The compressed-air controls of a spraying robot hang on a flat plate, and this part holds that plate upright. Heights are from the platform's top.
- Platform: one hole for a countersunk M5 screw from below, on this part's axis. A 20 mm corner bracket stands against its right side, with an M5 screw 12 mm up.
- Plate: lies against the left side, 10 mm from the axis, with M5 screws at heights 79 and 311 mm. Its height should be adjustable when the hoses are fitted.
- Load: about 1 kg of valves, plate and hose, at three times its weight in knocks, some 250 mm up.
- Rain and spray.
- 10 a year.

Slotted 20 × 20 mm aluminium profile in 6063-T6 answers most of this as it comes. Its faces lie 10 mm from the axis, where plate and bracket need them. Slot nuts take the M5 screws at any height, so the plate can be shifted without drilling.

I saw it to 324 mm, which leaves 13 mm above the upper screw for the slot nut to grip. Only the lower end is tapped, M5 and 16 mm deep, in the profile's own core hole.

In a knock the foot sees about 30 N × 250 mm = 7.5 N·m. The end screw works 10 mm from the post's edge and so would carry 750 N by itself, which an M5 bears. The corner bracket helps, and keeps the post from turning on its single screw.

CAD program (CadQuery, mm):

```python
"""Air post."""

import cadquery as cq

AIR_POST_L = 324
UP = (0, 0, 1)
DOWN = (0, 0, -1)

PROFILE_SIDE = [(-9.2, 10), (-3.1, 10), (-3.1, 8.2), (-5.5, 8.2), (-5.5, 6.6), (-2.8, 3.9), (2.8, 3.9), (5.5, 6.6), (5.5, 8.2), (3.1, 8.2), (3.1, 10), (9.2, 10)]  # 20 x 20, slot 6
PROFILE_OUTLINE = [(x * c + y * s, y * c - x * s) for c, s in ((1, 0), (0, 1), (-1, 0), (0, -1)) for x, y in PROFILE_SIDE][::-1]
PROFILE_CORE, END_TAP = 4.2, 16


def profile(length, ends=(UP, DOWN)):
    """A length of profile along z, tapped M5 at the ends named by the way the tap goes in."""
    body = (
        cq.Workplane("XY")
        .polyline(PROFILE_OUTLINE).close()
        .moveTo(0, 0).circle(PROFILE_CORE / 2)
        .extrude(length)
    )
    for way in ends:
        mouth = cq.Plane(origin=(0, 0, 0 if way == UP else length), xDir=(1, 0, 0), normal=way)
        body = body.cut(cq.Workplane(mouth).circle(5 / 2).extrude(END_TAP))
    return body


post = profile(AIR_POST_L, ends=(UP,))

result = post
```
